Where a servo's flat lead, three cores together 3.6 × 1.2 mm, leaves the case, a grommet has to keep tugs off the solder joints and sharp bends off the case edge. The opening is 4.6 mm wide and 2.4 mm high, centred on the lead, in an end wall that is split 0.5 mm above the lead's axis and is 0.9 mm thick below the split. Behind the wall, the lower half has a slot 5.8 mm wide and 1.8 mm long, with its floor 1.95 mm below the axis, while above the split the opening runs 1.8 mm inward and the slot's full width is free only from 1.2 mm inward. Use is dry, up to 60 °C, and 30,000 are fitted a year.

It must bend with the lead and be squeezed by the case, so it is rubbery: TPE, which is injection moulded like any thermoplastic. The mould parts on the lead's plane, and a slide forms the passage.

The neck is 2.7 mm high in an opening of 2.4 mm. Closing the case takes 0.3 mm out of the 1.5 mm of rubber above and below the lead, a fifth, and that grips it. How hard a tug it holds has to be tested.

A flange on each side of the wall keeps the grommet in place. The outer one is 5.5 × 3.9 mm and covers the opening all round. The inner one, 5.5 mm wide and 0.9 mm thick, drops into the lower slot and ends at the split, because above it the wall would be in the way of its corners.

Outside, a nose 1.9 mm long tapers from 5.0 × 3.3 to 4.7 × 2.4 mm, so it gets softer toward its tip and spreads the bend.

CAD program (FreeCAD, mm):

```python
"""Grommet. Its origin lies on the lead's axis, at the case's end face."""

import math

import FreeCAD as App
import Part
from FreeCAD import Vector

LOW_SEAM_Z = 3.5
LEAD_Z = 3.0
CORE_D = 1.2
GROMMET_W, GROMMET_H, GROMMET_FLANGE, GROMMET_EDGE_R = 5.5, 3.9, 1.3, 0.2
NOSE_ROOT, NOSE_TIP, NOSE_L, GROMMET_R = (5.0, 3.3), (4.7, 2.4), 1.9, 0.5
NOTCH_W, NOTCH_H, GROMMET_GROOVE, GROMMET_KEEPER = 4.6, 2.4, 0.9, 0.9
GROMMET_SQUEEZE = 0.3  # the notch closes the neck onto the lead by a fifth of its rubber


def rounded_rectangle(x, width, height, radius):
    y, z = width / 2, height / 2
    k = radius * (1 - math.sqrt(0.5))

    def line(a, b):
        return Part.LineSegment(Vector(x, *a), Vector(x, *b)).toShape()

    def arc(a, b, c):
        return Part.Arc(Vector(x, *a), Vector(x, *b), Vector(x, *c)).toShape()

    return Part.Wire([
        line((-y + radius, -z), (y - radius, -z)),
        arc((y - radius, -z), (y - k, -z + k), (y, -z + radius)),
        line((y, -z + radius), (y, z - radius)),
        arc((y, z - radius), (y - k, z - k), (y - radius, z)),
        line((y - radius, z), (-y + radius, z)),
        arc((-y + radius, z), (-y + k, z - k), (-y, z - radius)),
        line((-y, z - radius), (-y, -z + radius)),
        arc((-y, -z + radius), (-y + k, -z + k), (-y + radius, -z)),
    ])


def fillet_end(shape, x):
    edges = [e for e in shape.Edges if abs(e.CenterOfMass.x - x) < 1e-4]
    return shape.makeFillet(GROMMET_EDGE_R, edges)


def lead_outline(x):
    r = CORE_D / 2
    y = 3 * CORE_D / 2 - r
    return Part.Face(Part.Wire([
        Part.LineSegment(Vector(x, -y, -r), Vector(x, y, -r)).toShape(),
        Part.Arc(Vector(x, y, -r), Vector(x, y + r, 0), Vector(x, y, r)).toShape(),
        Part.LineSegment(Vector(x, y, r), Vector(x, -y, r)).toShape(),
        Part.Arc(Vector(x, -y, r), Vector(x, -y - r, 0), Vector(x, -y, -r)).toShape(),
    ]))


length = GROMMET_FLANGE + NOSE_L

flange = Part.Face(rounded_rectangle(0, GROMMET_W, GROMMET_H, GROMMET_R)).extrude(Vector(GROMMET_FLANGE, 0, 0))
flange = fillet_end(flange, GROMMET_FLANGE)

nose = Part.makeLoft([
    rounded_rectangle(GROMMET_FLANGE, *NOSE_ROOT, GROMMET_R),
    rounded_rectangle(length, *NOSE_TIP, GROMMET_R),
], True)
nose = fillet_end(nose, length)

neck_l, neck_h = GROMMET_GROOVE + GROMMET_KEEPER, NOTCH_H + GROMMET_SQUEEZE
neck = Part.makeBox(neck_l, NOTCH_W, neck_h, Vector(-neck_l, -NOTCH_W / 2, -neck_h / 2))

# inner flange, held in the bottom cover
keeper = Part.makeBox(GROMMET_KEEPER, GROMMET_W, LOW_SEAM_Z - LEAD_Z + GROMMET_H / 2,
                      Vector(-neck_l, -GROMMET_W / 2, -GROMMET_H / 2))

grommet = flange.multiFuse([nose, neck, keeper]).removeSplitter()
grommet = grommet.cut(lead_outline(-length).extrude(Vector(2 * length, 0, 0)))

result = grommet
Part.show(result)
```
